Every vehicle must show its maker's data, serial number, voltage, power, mass and payload for as long as it runs.

- Place: the flat, painted steel cover of the front control box, 584 mm wide. The sheet is 1.5 mm thick.
- The cover keeps dust and drips off electrical gear, so it must not be pierced.
- Room for six lines of text, 5 mm high, with up to 40 characters a line.
- Wiped often with mild cleaners; splashed now and then with soft drinks and beer.
- People brush past when the cover is taken off, so no sharp corners.
- Each plate carries its own serial number; 200 a year.

Six lines at a pitch of 8 mm need 48 mm, and 40 characters of this height about 140 mm. That leads to a plate of 150 × 58 mm with a small margin.

I cut it by laser from 1 mm aluminium 5052 and leave it bare. It does not rust when the cleaner gets under an edge, as a printed steel plate would. Serial numbers differ, so a stamping tool would bring nothing at this quantity.

A blank plate would show none of its data, and ink on the bare metal would wear off with the wiping. So a marking laser engraves six lines in each plate before it is glued on, 5 mm high and about 0.1 mm deep: maker, serial number, voltage, power, mass and payload. The text is the vehicle's own and differs from plate to plate, so the program draws the plate as it goes to the marking laser.

The plate has no holes. It is glued to the cover, which stays closed against dust and drips. At 1 mm it lies flat on the sheet and offers little edge to catch on, and the corners are rounded by 3 mm.

The part in FreeCAD (millimetres):

```python
"""Rating plate."""

import FreeCAD as App
import Part
from FreeCAD import Vector

RATING_PLATE = (150, 58)

# A marking laser then engraves six lines, 5 high and 0.1 deep, with each vehicle's own data
plate = Part.makeBox(RATING_PLATE[0], RATING_PLATE[1], 1, Vector(-RATING_PLATE[0] / 2, -RATING_PLATE[1] / 2, 0))
corners = [e for e in plate.Edges if abs(e.CenterOfMass.z - 0.5) < 1e-6]
plate = plate.makeFillet(3, corners)

result = plate
Part.show(result)
```
